The camera head of a crawler rolls about its own axis. Its gearmotor rides beside that axis and needs a mount on the head's hub.

Origin on the roll axis, x towards the motor.

- Hub face: 54 mm across, M2.5 threads on a 23 mm radius at 60°, 180° and 300°. A 37 mm bearing ring lies flush in it.
- A turning sleeve, 31 mm across, passes through the middle.
- Motor: 16 mm across, on the hub's side in a 17 mm wide recess of its rim, axis at x 28.8; pilot 6 mm, two M2 threads 4 deep at y ±5.5. The gear load on it reaches 60 N.
- Two M3 standoffs, 18 long, for 4.2 mm holes, stand at (−26, ±9).
- A switch, 5 × 4 × 2, sits on the front at (0, 19).
- A 45 mm gear turns 5 mm ahead of the hub's face. The motor's pinion meshes with it, with 0.16 mm of play between the teeth.
- The housing's bore has 39.5 mm radius.
- Dry inside; 200 needed yearly.

Only 5 mm lie between hub and gear. The switch takes 2 of them, and the heads of the plate's M2.5 cap screws, which reach under the gear's teeth, take 2.5. A 2 mm plate leaves 0.5 mm to the gear, so this is a flat sheet piece: 5052, laser-cut and tumbled.

Its outline is a 56 mm disc with a round ear for the motor and two smaller ones for the standoffs. The motor's ear reaches 38.3 mm from the axis, just inside the bore.

The middle hole is 35 mm. The sleeve has 2 mm of room all round, and the plate still covers 1 mm of the bearing's outer ring, so it can't creep out of its seat.

A 6.2 mm hole takes the motor's pilot; two 2.2 mm holes take its screws. An M2 × 5 screw then enters the motor by 3 mm, short of the thread's end.

The holes alone don't set the gears' distance. The plate can shift by 0.2 mm on its M2.5 screws, and the motor by 0.1 mm in the plate. The teeth's play is used up when the axes are 0.16 / (2 × tan 20°) = 0.22 mm too close, so the gears could jam. Push first the motor and then the plate outward, away from the roll axis, while their screws are tightened. The axes then stand about 0.3 mm further apart, which gives the camera about 1° of play in roll.

The part in build123d (millimetres):

```python
"""Roll motor plate."""

import math
from build123d import *

HUB_BOSS_R = 27
HUB_PLATE_R = 23
PLATE_T = 2
ROLL_MODULE = 0.8
ROLL_TEETH = (18, 54)
DRIVER_POSTS = [(-26, -9), (-26, 9)]
ROLL_CENTRES = ROLL_MODULE * sum(ROLL_TEETH) / 2
CLEARANCE = {1.6: 1.8, 2: 2.4, 2.5: 2.9, 3: 3.4, 4: 4.5, 5: 5.5, 6: 6.6}
X, Y, Z = Vector(1, 0, 0), Vector(0, 1, 0), Vector(0, 0, 1)
SIDES = (-1, 1)
CUT = Mode.SUBTRACT


def polar(r, degrees):
    return r * math.cos(math.radians(degrees)), r * math.sin(math.radians(degrees))


def circle_of(diameter, count, start=0):
    return [polar(diameter / 2, start + 360 * k / count) for k in range(count)]


def outline(points):
    """A face through (u, v) corners. (u, v, r) rounds that corner; (u, v, "arc") is a point on an arc between its neighbours."""
    spots, path = [Vector(p[0], p[1]) for p in points], []
    for k, point in enumerate(points):
        here = spots[k]
        if len(point) == 2 or point[2] == "arc":
            path.append((here, len(point) == 3))
            continue
        a, b = (spots[k - 1] - here).normalized(), (spots[(k + 1) % len(spots)] - here).normalized()
        half = math.radians(a.get_angle(b)) / 2
        leg, middle = point[2] / math.tan(half), point[2] / math.sin(half) - point[2]
        path += [(here + a * leg, False), (here + (a + b).normalized() * middle, True), (here + b * leg, False)]
    edges = []
    for k, (here, on_arc) in enumerate(path):
        after, after_on_arc = path[(k + 1) % len(path)]
        if on_arc:
            edges.append(Edge.make_three_point_arc(path[k - 1][0], here, after))
        elif not after_on_arc and (after - here).length > 1e-6:
            edges.append(Edge.make_line(here, after))
    return Face(Wire(edges))


def disc(r, u=0, v=0):
    return Face(Wire.make_circle(r, Plane((u, v, 0))))


def plane_at(axis, level):
    """Sketch planes: (y, z) across x, (x, z) across y, (x, y) across z."""
    return {"x": Plane.YZ.offset(level), "y": Plane.XZ.offset(-level), "z": Plane.XY.offset(level)}[axis]


def spots(axis, level, points):
    return [plane_at(axis, level).from_local_coords(Vector(*p)) for p in points]


def slab(sketch, axis, start, end, mode=Mode.ADD):
    """Extrudes a sketch, or several, along an axis from start to end."""
    faces = [plane_at(axis, start) * f for f in (sketch if isinstance(sketch, list) else [sketch])]
    extrude(faces, abs(end - start), dir={"x": X, "y": Y, "z": Z}[axis] * math.copysign(1, end - start), mode=mode)


def bored(places, way, profile, mode=CUT):
    """A round feature of (radius, depth) corners at each place, going in along way."""
    tool = Solid.revolve(Plane.XZ * outline([(0, profile[0][1]), *profile, (0, profile[-1][1])]), 360, Axis.Z)
    add([Plane(p, z_dir=way) * tool for p in places], mode=mode)


def drilled(places, way, d, depth):
    bored(places, way, [(d / 2, 0), (d / 2, depth)])


HUB_PLATE_SCREWS = circle_of(2 * HUB_PLATE_R, 3, 60)

with BuildPart() as part:
    slab([disc(HUB_BOSS_R + 1), disc(9.5, ROLL_CENTRES), *[disc(6, *p) for p in DRIVER_POSTS]], "z", 0, PLATE_T)
    drilled(spots("z", 0, DRIVER_POSTS), Z, 4.2, PLATE_T)
    drilled([(0, 0, 0)], Z, 35, PLATE_T)
    drilled([(ROLL_CENTRES, 0, 0)], Z, 6.2, PLATE_T)
    drilled([(ROLL_CENTRES, s * 5.5, 0) for s in SIDES], Z, 2.2, PLATE_T)
    drilled(spots("z", 0, HUB_PLATE_SCREWS), Z, CLEARANCE[2.5], PLATE_T)

result = part.part
```
